The ball screw of an electric cylinder turns in two angular-contact bearings, 22 mm outside and 7 mm wide each, and this part seats them in the body. Measure rearward from the body's shoulder, where the bore widens from 32 to 34.5 mm. The bearings stand from 5 to 19 mm. A threaded ring with a 29 mm bore reaches forward to 16 mm and presses on the rear outer race with about 2 kN. A 12 mm collar turns with the screw in front of the bearings. A bumper, 25 mm across with a 25.8 mm snap bead 1 mm wide at its foot, must stand 1.5 mm ahead of the shoulder; it is 3.5 mm thick. Air from the bore passes the shoulder through two opposite keyways, 6.3 mm wide and 36 mm from floor to floor, which run on to the body's rear end, and leaves by a 3 mm side hole at 13.5 mm. The screw pulls with up to 795 N. Yearly need: 3,000.

The clamping force has to run through the bearings and this holder into the body's shoulder. The 22 mm seat is therefore 0.5 mm shorter than the pair, and the threaded ring touches only the races. About 58 mm² of shoulder is left after chamfers and keyways, so the 2 kN and the screw's 795 N together press with at most 48 MPa, which 6061 carries. It is turned, with the bearing seat and the outside on one axis.

The front 12 mm is 34.47 mm across and centres the holder in the body. Behind that it narrows to a 28 mm neck, which fits inside the threaded ring and leaves an open space round it for air to reach the side hole.

A 13 mm hole clears the turning collar. The bumper sits in a 25 mm recess 2 mm deep, with a 26 mm groove at its floor for the bead, and 3 mm of metal remains between recess and bearing.

CAD program (build123d, mm):

```python
"""Bearing holder."""

from build123d import *

SLIP = 0.03  # comes off the shaft in a close slip fit
EDGE = 0.4
LEAD_IN = 0.3
BUMPER_SEAT = 2
BEAD_GROOVE_W = 1.2
BEAD_GROOVE_DEEP = 0.5
REAR_BUMPER_D = 25
BEARING_D = 22
BEARING_W = 7
RACE_SHOULDER_D = 18
RETAINER_THREAD = 36
RETAINER_PITCH = 1.5
HOLDER_WALL, HOLDER_LAND, HOLDER_NECK_D, BEARING_PROUD, RACE_RELIEF = 5, 12, 28, 0.5, 0.5
HOLDER_D, HOLDER_L = RETAINER_THREAD - RETAINER_PITCH, HOLDER_WALL + 2 * BEARING_W - BEARING_PROUD
SPACER_D = 12
HOLDER_OUT = [(HOLDER_D - SLIP, HOLDER_LAND, LEAD_IN), (HOLDER_NECK_D, HOLDER_L)]
HOLDER_IN = [(REAR_BUMPER_D, BUMPER_SEAT, 0.3), (SPACER_D + 1, HOLDER_WALL - RACE_RELIEF), (RACE_SHOULDER_D, HOLDER_WALL, 0.2), (BEARING_D, HOLDER_L)]
FOOT = (Align.CENTER, Align.CENTER, Align.MIN)


def stepped(rows, bore=False):
    """Corners (radius, z) of a row of diameters, with every open edge chamfered."""
    way, points, start = -1 if bore else 1, [], 0
    for k, (d, end, *edge) in enumerate(rows):
        edge = edge[0] if edge else EDGE
        first, last = (min(edge, max(way * (d - rows[n][0]) / 2, 0)) if 0 <= n < len(rows) else edge for n in (k - 1, k + 1))
        points += [(d / 2 - way * first, start), (d / 2, start + first), (d / 2, end - last), (d / 2 - way * last, end)]
        start = end
    return list(dict.fromkeys(points))


def outline(points, plane=Plane.XZ):
    with BuildSketch(plane) as sketch:
        with BuildLine():
            Polyline(*points, close=True)
        make_face()
    return sketch.sketch


def half_section(outside, inside):
    return outline(stepped(outside) + stepped(inside, bore=True)[::-1])


def bead_groove(recess, z):
    with Locations((0, 0, z)):
        Cylinder(recess / 2 + BEAD_GROOVE_DEEP, BEAD_GROOVE_W, align=FOOT, mode=Mode.SUBTRACT)


with BuildPart() as holder:
    revolve(half_section(HOLDER_OUT, HOLDER_IN), Axis.Z)
    bead_groove(REAR_BUMPER_D, BUMPER_SEAT - BEAD_GROOVE_W)

result = holder.part
```
